- Base of a 5-inch FPV quadcopter frame; the aircraft lands on it. 5,000 a year.
- Datum: frame centre, x across, y forward, in mm.
- Four arms lie on top, 37° off the x axis, each held by M3 screws from below at 13 and 36 from the centre.
- Standoffs, 5 across, screwed M3 from below at (±16.1, 50.9) and (±11.4, -73.3).
- Screw heads above the plate at (±15, ±26.4) must be reached with a 2 mm key.
- Two upright camera plates, x 9.7 to 12.7 each side, have tabs 3 thick and 5.2 long centred at y 58.4 and 72. They must stand firm without screws. Their front lip starts at y 80.4.
- Boards on 20 and 25.5 squares, M2, centred at y -49.
- Thrust puts about 375 N of tension across the line x = 0.
- The shop routs sheet and has no carbon laminate; frames from its own stock prove fit only.

Everything here bolts or plugs into one plane, so a flat routed plate does the job. It is 2.5 mm phenolic laminate for fit frames; flying frames need the same shape in carbon.

The outline follows the loads: 69 mm wide at the lobes under the outer arm screws, 34 mm at the waist. Windows lighten the middle, but 30 mm stays solid between the two kites, where 375 N gives about 5 MPa.

The camera slots are 5.15 mm long for 5.2 mm tabs, so the tabs press in by their ends; 3.1 mm of width leaves play across the sheet. Corners are drilled out at 1.2 mm so that the tabs seat. The nose steps back at y 80.2, 0.2 mm clear of the lip.

Four open 3.2 mm holes pass the key. Outline and M3 screw holes are chamfered 0.3 mm on the underside, so the plate is cut in one set-up, then tumbled.

The model, in FreeCAD:

```python
"""Bottom plate. Chamfered on the underside. The open holes under the short standoffs let a 2 mm key reach their lower screws."""

import math
import FreeCAD as App
import Part
from FreeCAD import Vector

EDGE = 0.3  # chamfer that keeps the cut edges from wires and fingers; the other edges are broken by tumbling
M3_CLEAR, M2_CLEAR = 3.2, 2.2
BOTTOM_T = 2.5
ARM_ANGLE = 37  # off the cross axis: a wide X
ARM_SCREWS_R = (13, 36)
NOSE_POST, TAIL_POST = (16.1, 50.9), (11.4, -73.3)
MIDDLE_POST = (15, 26.4)  # short standoffs on the plate that lies over the arms: one pair ahead of the arms, one behind
CHEEK_X = 12.7
CHEEK_T = 3
TAB_Y = (58.4, 72)
TAB_L = 5.2
TAB_GRIP, TAB_PLAY = 0.05, 0.1  # the camera plates' tabs are pressed in by their routed ends; play across their sheet
SLOT_IN, SLOT_OUT = CHEEK_X - CHEEK_T - TAB_PLAY / 2, CHEEK_X + TAB_PLAY / 2
RELIEF_D, RELIEF_INSET = 1.2, 0.25  # drilled corners of tabs and slots
NOSE_SHOULDER = 80.2
NECK_HALF, EAR_HALF, LOBE_HALF, WAIST_HALF, TAIL_HALF = 14, 19.4, 34.6, 17, 16
BOTTOM_EDGE = [
    (0, 83.6, 25), (SLOT_IN, 81.7, 0.5), (SLOT_IN, NOSE_SHOULDER, 0), (NECK_HALF, NOSE_SHOULDER, 0.5),
    (NECK_HALF, 58.4, 2), (EAR_HALF, 52.6, 3), (EAR_HALF, 49, 3), (NECK_HALF, 43.6, 3),
    (NECK_HALF, 34, 2), (20.5, 27.1, 4), (31, 26.8, 4), (LOBE_HALF, 22.3, 4), (LOBE_HALF, 18.2, 4),
    (WAIST_HALF, 3.8, 5), (WAIST_HALF, -3.8, 5),
    (LOBE_HALF, -18.2, 4), (LOBE_HALF, -22.3, 4), (30.7, -27.6, 4), (24, -28.1, 4),
    (TAIL_HALF, -40, 8), (TAIL_HALF, -75.2, 4), (4.8, -78.3, 3), (0, -72.8, 1.5),
]
NOSE_WINDOW = [(0, 79.2, 12), (6.7, 77.2, 1.5), (6.7, 71.4, 1.5), (0, 63.8, 1)]
NOSE_SLOT = [(7, 65.4, 0.8), (7, 54.6, 3), (8.3, 52.6, 3), (8.3, 44.6, 0.8), (2.3, 50.6, 1.5), (2.3, 60.2, 1.5)]
KITE = [(0, 31, 0.8), (5.9, 19.7, 0.8), (0, 14.7, 0.8)]
TAIL_SLOT = [(7, -42.4, 0.8), (7, -62.2, 0.8), (1.8, -57, 1.5), (1.8, -47.6, 1.5)]
TAIL_DIAMOND = [(0, -63, 1), (4.5, -67.6, 1), (0, -72, 1)]
TAIL_EYE = [(5.5, -69.3, 0.8), (9.2, -73.9, 0.8), (4.9, -75.2, 1), (2.7, -72.4, 0.8)]
BAY_Y, BAY_PATTERNS = -49, (20, 25.5)  # mates 20 x 20 and 25.5 x 25.5 M2 transmitter boards
SPARE_HOLES = [(9, 37.7), (-9, 37.7), (0, -36.2)]


def turned(x, y, angle):
    a = math.radians(angle)
    return x * math.cos(a) - y * math.sin(a), x * math.sin(a) + y * math.cos(a)


def mirror_x(corners):
    return [(-c[0], *c[1:]) for c in corners]


def mirror_y(corners):
    return [(c[0], -c[1], *c[2:]) for c in corners]


def both_sides(half):
    """A whole outline from its right half."""
    return half + mirror_x([c for c in half if c[0]])[::-1]


def pair(place):
    return [place, *mirror_x([place])]


def four(place):
    return pair(place) + mirror_y(pair(place))


def square(pitch, y=0):
    return [(u, y + v) for u, v in four((pitch / 2, pitch / 2))]


def rectangle(x0, y0, x1, y1, radius=0):
    return [(x0, y0, radius), (x1, y0, radius), (x1, y1, radius), (x0, y1, radius)]


def directions(points, k):
    """Unit vectors from a corner back to the one before it and on to the next."""
    point = points[k]
    return (points[k - 1] - point).normalize(), (points[(k + 1) % len(points)] - point).normalize()


def profile(corners):
    """The face inside an outline."""
    points = [Vector(c[0], c[1], 0) for c in corners]
    bends = []
    for k, point in enumerate(points):
        radius = corners[k][2]
        if radius == 0:
            bends.append((point, point, point))
            continue
        back, on = directions(points, k)
        half = back.getAngle(on) / 2
        reach = radius / math.tan(half)
        middle = point + (back + on).normalize() * (radius / math.sin(half) - radius)
        bends.append((point + back * reach, middle, point + on * reach))
    edges = []
    for k, (start, middle, end) in enumerate(bends):
        edges.append(Part.LineSegment(bends[k - 1][2], start).toShape())
        if corners[k][2]:
            edges.append(Part.Arc(start, middle, end).toShape())
    return Part.Face(Part.Wire(edges))


def reliefs(corners, window=False):
    """Where a drill clears each square inside corner of an outline, so that a tab seats in it, and which way the corner opens."""
    points = [Vector(c[0], c[1], 0) for c in corners]
    turn = sum(a.cross(b).z for a, b in zip(points, points[1:] + points[:1]))
    places = []
    for k, point in enumerate(points):
        back, on = directions(points, k)
        if corners[k][2] == 0 and (on.cross(back).z * turn > 0) == window:
            places.append((point + (back + on) * RELIEF_INSET, back + on))
    return places


def tab_slots(y0, y1):
    slot = rectangle(SLOT_IN, y0, SLOT_OUT, y1)
    return [slot, mirror_x(slot)]


CLAMP_HOLES = [p for r in ARM_SCREWS_R for p in four(turned(r, 0, ARM_ANGLE))]
END_POSTS, MIDDLE_POSTS = pair(NOSE_POST) + pair(TAIL_POST), four(MIDDLE_POST)
BOTTOM_OUTLINE = both_sides(BOTTOM_EDGE)
BOTTOM_WINDOWS = [*map(both_sides, (NOSE_WINDOW, KITE, mirror_y(KITE), TAIL_DIAMOND)),
                  *[window for right in (NOSE_SLOT, TAIL_SLOT, TAIL_EYE) for window in (right, mirror_x(right))]]
BOTTOM_SLOTS = [slot for y in TAB_Y for slot in tab_slots(y - (TAB_L - TAB_GRIP) / 2, y + (TAB_L - TAB_GRIP) / 2)]
BOTTOM_RELIEFS = reliefs(BOTTOM_OUTLINE) + [p for slot in BOTTOM_SLOTS for p in reliefs(slot, window=True)]
SMALL_HOLES = [p for pitch in BAY_PATTERNS for p in square(pitch, BAY_Y)] + SPARE_HOLES

plate = profile(BOTTOM_OUTLINE).extrude(Vector(0, 0, BOTTOM_T))
underside = min(plate.Faces, key=lambda f: f.CenterOfMass.z)
plate = plate.makeChamfer(EDGE, underside.OuterWire.Edges)
plate = plate.cut([profile(window).extrude(Vector(0, 0, BOTTOM_T)) for window in BOTTOM_WINDOWS + BOTTOM_SLOTS])

holes = []
for x, y in CLAMP_HOLES + END_POSTS:
    holes.append(Part.makeCone(M3_CLEAR / 2 + EDGE, M3_CLEAR / 2, EDGE, Vector(x, y, 0)))
    holes.append(Part.makeCylinder(M3_CLEAR / 2, BOTTOM_T, Vector(x, y, EDGE)))
for x, y in MIDDLE_POSTS:
    holes.append(Part.makeCylinder(M3_CLEAR / 2, BOTTOM_T + 2, Vector(x, y, -1)))
for x, y in SMALL_HOLES:
    holes.append(Part.makeCylinder(M2_CLEAR / 2, BOTTOM_T + 2, Vector(x, y, -1)))
for centre, opening in BOTTOM_RELIEFS:
    # the cylinder's seam faces the opening, so that the relief stays one face
    drill = Part.makeCylinder(RELIEF_D / 2, BOTTOM_T + 2)
    drill.Placement = App.Placement(centre - Vector(0, 0, 1), App.Rotation(Vector(1, 0, 0), opening))
    holes.append(drill)

result = plate.cut(holes).removeSplitter()
Part.show(result)
```
